The front hood of a radio-controlled mower covers its valves and oil cooler; this is the left half, which meets its mirror image on the centreline, 60 a year. From a datum on the centreline at ground level, it rests on a rail 847 mm up with headed studs (10 mm neck, 16 mm head) at x −105 and 0, y 448, and is held in front by an M8 screw at x 564, y 270, z 576. From x 102 the rail slopes down to z 555 at x 556, and its outer edge runs in from y 477 to y 438. Behind the hood a fixed panel's edge runs from x −153, y 480, z 847 to x −135, y 441, z 961, and an air-intake tray 332 mm wide sits in the middle from x 152 forward. It must let warm air out and come off forwards without reaching inside.

At 60 a year a pressed or moulded hood can't repay its tool, so the shape is made of flat facets: roof, front slope, side, a chamfer between them, and a short upright nose. I cut it from 2 mm DC01 and fold it with 2 mm inside radii. Splitting the hood down the middle lets each half be folded, and the halves share only a short seam on the roof behind the intake.

A 48 mm flange turns in over the rail, with two keyholes. An 18 mm hole passes the stud's head, and an 11 mm slot locks under it after 16 mm of travel, so the hood slides off forwards. The nose hole is an upright slot 26 mm long, because the errors of several folds add up there. The rear edge keeps a 3 mm gap to the fixed panel. Eight slots in the slope and nine in the chamfer let air out.

The model, in CadQuery:

```python
"""Hood half left."""

import math
import cadquery as cq

X, Y, Z = cq.Vector(1, 0, 0), cq.Vector(0, 1, 0), cq.Vector(0, 0, 1)
CLEAR = {3: 3.4, 4: 4.5, 5: 5.5, 6: 6.6, 8: 9, 10: 11, 12: 13.5, 14: 15.5, 16: 17.5, 20: 22}  # clearance holes
RAIL_TOP = 847
RAIL_Y = (432, 477)
RAIL_SCREW_Y = 448
RAIL_STUDS = {"hood": (-105, 0), "bridge": (-195,), "cover": (-560, -410)}
STUD_NECK, STUD_HEAD, KEYHOLE_SLIDE = 10, (16, 6), 16  # the hood slides forward off its studs
SKIN_T = 2
SKIN_R = 2
SILL_Y = 480
CREASE_Y = 441
CREASE_Z = 961
HOOD_REAR, HOOD_BROW, HOOD_KNEE, HOOD_FOOT, HOOD_CHIN = (-150, -132), (156, 938), 105, (566, 599), (438, 551)
RECESS_HALF = 166
RECESS_CORNER = (152, 138, 877)
NOSE_SCREW, NOSE_SLOT = (270, 576), 26


def across(at, y):
    """The point of a side view (x, z) at the width y."""
    return cq.Vector(at[0], y, at[1])


def through(a, b, c):
    return cq.Plane(origin=a, xDir=b - a, normal=(b - a).cross(c - a))


def meet(plane, x=None, y=None, z=None):
    """The point of a plane that has the two coordinates given."""
    given, normal = [x, y, z], plane.zDir.toTuple()
    k = given.index(None)
    given[k] = 0
    given[k] = (plane.origin - cq.Vector(*given)).dot(plane.zDir) / normal[k]
    return cq.Vector(*given)


def slots(body, normal, rows, width, t):
    """Cuts round-ended slots through a facet; each row is the two ends of one."""
    for a, b in rows:
        plane = cq.Plane(origin=(a + b) * 0.5, xDir=b - a, normal=normal)
        body = body.cut(cq.Workplane(plane).slot2D((b - a).Length, width).extrude(t + 0.5, both=True))
    return body


def folded(facets, out, t, r):
    """Sheet metal of thickness t and inside radius r. The facets are corner lists of one face of the sheet, which on
    the first facet looks toward out. Each is bent from the first earlier one that it shares an edge with; other shared
    edges are open corners, with a gap that is welded shut."""
    facets = [list(facet) for facet in facets]
    sides = lambda f: list(zip(f, f[1:] + f[:1]))
    normal = lambda f: sum((a.cross(b) for a, b in sides(f)), cq.Vector()).normalized()
    same = lambda e, f: (e[0] - f[0]).Length + (e[1] - f[1]).Length < 1e-4
    if normal(facets[0]).dot(out) < 0:
        facets[0].reverse()
    trims, bends = {}, []
    for k, facet in enumerate(facets):
        shared = [
            (j, m, e)
            for j in range(k)
            for m, e in enumerate(sides(facets[j]))
            if any(same(e, f) or same(e[::-1], f) for f in sides(facet))
        ]
        if shared and any(same(shared[0][2], f) for f in sides(facet)):
            facet.reverse()
        for count, (j, m, e) in enumerate(shared):
            n = next(n for n, f in enumerate(sides(facet)) if same(e[::-1], f))
            cross = normal(facets[j]).cross(normal(facet))
            angle = math.atan2(cross.dot((e[1] - e[0]).normalized()), normal(facets[j]).dot(normal(facet)))
            gap = 0.25 if count else 0
            radius = 0 if gap else r if abs(angle) > math.radians(5) else 12 * r  # a slight bend comes out wide
            if not gap:
                bends.append((j, m, k, n, angle, radius))
            reach = radius + (t if angle > 0 else 0)
            trims[j, m] = trims[k, n] = reach * math.tan(abs(angle) / 2) + gap

    flats = []
    for k, facet in enumerate(facets):
        ways = [(b - a).normalized() for a, b in sides(facet)]
        corners = []
        for m, corner in enumerate(facet):
            sine = ways[m - 1].cross(ways[m]).dot(normal(facet))
            before, after = trims.get((k, (m - 1) % len(facet)), 0.0), trims.get((k, m), 0.0)
            corners.append(corner + (ways[m] * before - ways[m - 1] * after) * (1 / sine))
        flats.append(corners)

    solids = [
        cq.Solid.extrudeLinear(cq.Wire.makePolygon(flat, close=True), [], normal(facet) * -t)
        for flat, facet in zip(flats, facets)
    ]
    for j, m, k, n, angle, radius in bends:
        (a, b), (c, d), up = sides(flats[j])[m], sides(flats[k])[n], normal(facets[j])
        way = (b - a).normalized()
        a, b = a + way * max(0.0, (d - a).dot(way)), b + way * min(0.0, (c - b).dot(way))
        centre = a + up * (-radius - t if angle > 0 else radius)
        section = cq.Wire.makePolygon([a, b, b - up * t, a - up * t], close=True)
        solids.append(
            cq.Solid.revolve(section, [], math.degrees(abs(angle)), centre, centre + way * math.copysign(1, angle))
        )
    return cq.Workplane(obj=solids[0].fuse(*solids[1:], tol=1e-5).clean())


SIDE_PLANE = through(
    cq.Vector(0, SILL_Y, RAIL_TOP), cq.Vector(-1, SILL_Y, RAIL_TOP), cq.Vector(0, CREASE_Y, CREASE_Z)
)
TOP_PLANE = through(cq.Vector(HOOD_REAR[1], 0, CREASE_Z), across(HOOD_BROW, 0), across(HOOD_BROW, 1))
SLOPE_PLANE = through(across(HOOD_BROW, 0), across(HOOD_FOOT, 0), across(HOOD_FOOT, 1))
BROW = meet(SIDE_PLANE, x=HOOD_BROW[0], z=HOOD_BROW[1])
KNEE = cq.Vector(HOOD_KNEE, SILL_Y, RAIL_TOP)
CHIN = cq.Vector(HOOD_FOOT[0], *HOOD_CHIN)
CHAMFER_PLANE = through(BROW, CHIN, KNEE)
FOOT = meet(CHAMFER_PLANE, x=HOOD_FOOT[0], z=HOOD_FOOT[1])


def sill_flange(x0, x1, cut0=0, cut1=0):
    return [
        cq.Vector(x0, SILL_Y, RAIL_TOP),
        cq.Vector(x1, SILL_Y, RAIL_TOP),
        cq.Vector(x1 - cut1, RAIL_Y[0], RAIL_TOP),
        cq.Vector(x0 + cut0, RAIL_Y[0], RAIL_TOP),
    ]


def keyholes(body, spots, t):
    rows = [(p - X * KEYHOLE_SLIDE, p + X * (STUD_NECK / 2 + 2)) for p in spots]
    body = slots(body, Z, rows, STUD_NECK + 1, t)
    heads = (
        cq.Workplane("XY", origin=(0, 0, RAIL_TOP))
        .pushPoints([(p.x - KEYHOLE_SLIDE, p.y) for p in spots])
        .circle((STUD_HEAD[0] + 2) / 2)
        .extrude(t + 0.5, both=True)
    )
    return body.cut(heads)


def make_hood_half_left():
    """The two halves are butt-welded down the middle, and the seam is ground flat."""
    rear, sill = cq.Vector(HOOD_REAR[1], CREASE_Y, CREASE_Z), cq.Vector(HOOD_REAR[0], SILL_Y, RAIL_TOP)
    brow, foot = across(HOOD_BROW, RECESS_HALF), across(HOOD_FOOT, RECESS_HALF)
    chin = cq.Vector(CHIN.x, RECESS_HALF, CHIN.z)
    top = [
        rear,
        BROW,
        brow,
        *(meet(TOP_PLANE, x=RECESS_CORNER[0], y=y) for y in (RECESS_HALF, 0)),
        cq.Vector(rear.x, 0, rear.z),
    ]
    facets = [
        top,
        [BROW, FOOT, foot, brow],
        [rear, BROW, KNEE, sill],
        [BROW, FOOT, CHIN, KNEE],
        [FOOT, CHIN, chin, foot],
        sill_flange(sill.x, KNEE.x, 4, 30),
    ]
    on_edge = lambda z: BROW + (FOOT - BROW) * ((BROW.z - z) / (BROW.z - FOOT.z))

    body = folded(facets, Z, SKIN_T, SKIN_R)

    starts = [(on_edge(904 - 13 * k) - Y * 13, length) for k, length in enumerate((48, 62, 72, 72, 64, 56, 47, 38))]
    body = slots(body, SLOPE_PLANE.zDir, [(start, start - Y * length) for start, length in starts], 9, SKIN_T)

    starts = [
        (on_edge(903 - 11.5 * k) - X * 20, length)
        for k, length in enumerate((20, 38, 56, 72, 68, 59, 50, 41, 32))
    ]
    rows = [[meet(CHAMFER_PLANE, x=start.x - dx, z=start.z) for dx in (0, length)] for start, length in starts]
    body = slots(body, CHAMFER_PLANE.zDir, rows, 6, SKIN_T)

    screw = cq.Vector(CHIN.x, *NOSE_SCREW)
    body = slots(body, X, [(screw - Z * (NOSE_SLOT / 2), screw + Z * (NOSE_SLOT / 2))], CLEAR[8], SKIN_T)

    return keyholes(body, [cq.Vector(x, RAIL_SCREW_Y, RAIL_TOP) for x in RAIL_STUDS["hood"]], SKIN_T)


result = make_hood_half_left()
```
